Behind the bed of a large woodworking machine, cables follow a travelling column. Two trays end to end hold them off the floor.

- Each tray is 3,600 mm long and fixed along one long side to the bed's rear face, which is flat from 86 to 214 mm above the floor.
- Tray floor: 160 mm above the workshop floor.
- One tray takes a cable carrier 140 mm wide and 70 mm high, its middle 120 mm behind the bed. The carrier's fixed end sits at the inner end of the other tray, on a welded steel pad, 125 mm across and 10 mm high. A 5 mm switch lead runs beside it.
- The other takes three lines of 16 to 22 mm.
- Load about 5 kg/m. The carrier must not wander off sideways.
- Dusty workshop; 120 a year.

A plain channel does both jobs, so the two trays are the same part: S235 section, 220 mm wide, 60 mm high and 5 mm thick, sawn to 3,600 mm. Steel lets the carrier's pad and the bed be welded straight to it.

Inside it is 210 mm wide. The carrier takes 140 mm of that, which leaves 45 mm on the bed side for the switch lead and 25 mm on the outside. The walls rise 55 mm above the floor. The carrier's underside is 10 mm up on its pad, so the walls overlap its lower 45 mm and keep it in line.

The tray hangs from one wall. Its own 13 kg/m and the 5 kg/m load act about 110 mm out, which gives 19 N·m per metre. In 5 mm steel that is about 5 MPa, so no brackets are needed underneath.

The part in build123d (millimetres):

```python
"""Chain tray. y = 0 is the bed's rear face; z = 0 is the top of the tray's floor, 160 above the workshop floor."""

from build123d import *

CUT = Mode.SUBTRACT
HALF = 3600  # length of one tray; two lie end to end
TRAY_W, TRAY_H, TRAY_T = 220, 60, 5


def slab(xs, ys, zs, mode=Mode.ADD):
    """A block between limits."""
    with Locations((min(xs), min(ys), min(zs))):
        Box(*(abs(b - a) for a, b in (xs, ys, zs)), align=Align.MIN, mode=mode)


def about(size, middle=0):
    return (middle - size / 2, middle + size / 2)


with BuildPart() as tray:
    slab(about(HALF), (0, TRAY_W), (-TRAY_T, TRAY_H - TRAY_T))
    slab(about(HALF), (TRAY_T, TRAY_W - TRAY_T), (0, TRAY_H), CUT)

result = tray.part
```
